Design the cover that clamps the outer rings of a matched bearing pair and takes a ball screw's thrust of up to 1,790 N. From the pair's outer face, the housing's rim stands 0.7 mm proud round a 22 mm seat, with four M3 threads on a 30 mm circle; a turning spacer, 12 mm across, reaches to 3 mm, a 15 mm nut follows it, and the next housing leaves a space 40 mm across and 5.5 mm high. A pair may come 0.5 mm narrower than nominal and must still be clamped, dirt should be kept from the bearings, and 300 covers are needed each year.

The cover has to bridge a gap under thrust with little height to spare, so I turn it from C45 steel and drill it afterwards.

A spigot of 21.9 mm diameter, 1.5 mm long, enters the seat. The rim is only 0.7 mm proud, so the 3.5 mm flange stays 0.8 mm off the housing. With the narrowest pair, 0.3 mm still remains and the rings are clamped. The spigot's face is relieved inside 18.5 mm, so it presses on the outer ring alone.

A lip bored to 12.6 mm closes round the spacer with a gap of 0.3 mm. Above it the bore opens to 16.5 mm for the nut.

The flange is 39 mm across, and the total height of 5 mm leaves 0.5 mm in the space. That is why the four screws are countersunk. Each carries 450 N at peak, 89 MPa on an M3.

CAD program (OpenSCAD, mm):

```openscad
// Bearing cover.

$fn = 96;

CLEAR = 3.4;  // M3
SUNK_HEAD = 6.72;  // ISO 10642 M3
FIXED_BEARING = [8, 22, 7];
SHOULDER_D = 18.5;
COVER_D = 39;
COVER_T = 3.5;
COVER_PCD = 30;
COVER_SPIGOT = 1.5;  // it holds the cover 0.8 off the housing, so that the narrowest matched pair of ISO 492 is clamped too
// its lip closes round the spacer
COVER_LIP_D = 12.6;
COVER_LIP = [0.5, 2.5];
COVER_NUT_ROOM = 16.5;
COVER_HOLES = [for (u = [-1, 1], v = [-1, 1]) [u, v] * COVER_PCD / sqrt(8)];

length = COVER_SPIGOT + COVER_T;
eps = 0.01;


// Pocket that goes down from z = 0
module sink(d, depth) {
    translate([0, 0, -depth])
        cylinder(d = d, h = depth + eps);
}


// Through hole with a 90 degree countersink, down from z = 0
module countersunk_hole() {
    sink(CLEAR, length + eps);
    translate([0, 0, -SUNK_HEAD / 2])
        cylinder(r1 = 0, r2 = SUNK_HEAD / 2 + eps, h = SUNK_HEAD / 2 + eps);
}


difference() {
    union() {
        cylinder(d = FIXED_BEARING[1] - 0.1, h = COVER_SPIGOT + eps);
        translate([0, 0, COVER_SPIGOT])
            cylinder(d = COVER_D, h = COVER_T);
    }
    translate([0, 0, -eps])
        cylinder(d = COVER_LIP_D, h = length + 2 * eps);
    mirror([0, 0, 1])
        sink(SHOULDER_D, COVER_LIP[0]);
    translate([0, 0, length]) {
        sink(COVER_NUT_ROOM, length - COVER_LIP[1]);
        for (p = COVER_HOLES)
            translate(p)
                countersunk_hole();
    }
}
```
